Three of these hold a robot arm's nose down on a steel ring. Positions are from the claw's pivot: "out" is away from the nose's axis, "up" is toward the ring.

- Pivot: an 8 mm hardened pin in a fork with a 20.2 mm gap, 70 mm from the axis.
- Drive: a spool on the axis, with a groove 10.1 mm wide between 15 and 31 mm radius. It moves 16 mm along the axis, the groove's middle going from 6.1 mm up (hook just touching the lip) to 9.9 mm down (folded), and pushes up with 2 kN on each claw.
- The claw passes a window 24 mm wide, in a plate 18 to 23.6 mm up.
- Ring: its lip starts 5.5 mm out, with its far face 57 mm up and a pocket 58 mm wide beyond it. Folded, the claw must pass the ring's 151 mm bore.
- Pull on the lip: 5 kN. The metal slides under load, greased.
- 60 a year.

To turn 2 kN into 5 kN in spite of friction, the claw needs a long tail and a hook close to the pivot. The tail is 44 mm long and ends in a 10 mm round for the groove. The hook bears on a flat only 6 to 9 mm out from the pivot; its root and tip are cut back 0.8 mm so that nothing else touches. The spool's 16 mm swings the claw through 21°, enough to fold it inside the bore.

The shank is 10 mm thick and 20 mm wide, to fit fork and window. With 5 kN acting 13.5 mm beside its middle it sees about 230 MPa, and more with friction. That, and the sliding, call for hardened 420. The hook widens to 48 mm above the plate, which spreads the load on the lip.

The side profile is milled from both sides, 24 mm deep from each, since an 8 mm cutter doesn't reach through the hook's 48 mm in one pass; inside corners of 4.2 mm suit an 8 mm cutter. The pivot bore is 8.1 mm, since hardening moves it a little.

The part in OpenSCAD (millimetres):

```openscad
// Claw. Drawn spread: the hook lies on the far face of the ring's lip, the tail in the spool's groove. z runs up the nose's axis and x outward; the pivot is at x = 70, z = 126.

$fn = 96;

SHELL_D = 200;
SHELL_L = 144;
NOSE_T = 20.6;
NOSE_END = SHELL_L + NOSE_T;
PIVOT_X = 70;
PIVOT_Z = 126;
PIN_D = 8;
TAIL_L = 44;
TAIL_D = 10;
TAIL_RISE = 8;
CLAW_BORE = PIN_D + 0.1;  // room for what hardening moves
CLAW_W = 20;
HOOK_W = 48;
HOOK_Z = 183;
HOOK_X = 93;
TIP_Z = 194;
SHANK_T = 10;
SHANK_X = 69;
HOOK_LAND = [76, 79];  // the hook bears on a land near the pivot's line; its root and its tip stand clear
HOOK_RELIEF = 0.8;
CORNER_R = 4.2;

inner = SHANK_X - SHANK_T;
clear = HOOK_Z + HOOK_RELIEF;

module shank_and_hook() {
    polygon([
        [PIVOT_X + SHANK_T / 2, PIVOT_Z],
        [SHANK_X, NOSE_END],
        [SHANK_X, clear],
        [HOOK_LAND[0] - 2, clear],
        [HOOK_LAND[0], HOOK_Z],
        [HOOK_LAND[1], HOOK_Z],
        [HOOK_X, clear],
        [HOOK_X, HOOK_Z + 5],
        [HOOK_X - 9, TIP_Z],
        [inner + 7, TIP_Z],
        [inner, HOOK_Z + 1],
        [inner, NOSE_END],
        [PIVOT_X - SHANK_T / 2, PIVOT_Z]
    ]);
}

module tail() {
    rotate(180 - TAIL_RISE) {
        translate([TAIL_L, 0])
            circle(d = TAIL_D);
        polygon([
            [0, -5.5], [TAIL_L - 12, -3], [TAIL_L, -3],
            [TAIL_L, 3], [TAIL_L - 12, 3], [0, 5.5]
        ]);
    }
}

module side() {
    difference() {
        // rounds the inner corners only
        offset(r = -CORNER_R)
            offset(delta = CORNER_R)
                union() {
                    shank_and_hook();
                    translate([PIVOT_X, PIVOT_Z]) {
                        circle(9);
                        tail();
                    }
                }
        translate([PIVOT_X, PIVOT_Z])
            circle(d = CLAW_BORE);
    }
}

module claw() {
    difference() {
        rotate([90, 0, 0])
            linear_extrude(HOOK_W, center = true)
                side();
        // below the hook the claw narrows to CLAW_W
        for (s = [-1, 1])
            translate([0, s * (CLAW_W / 2 + 20), HOOK_Z - 7 - 40])
                cube([SHELL_D, 40, 80], center = true);
    }
}

claw();
```
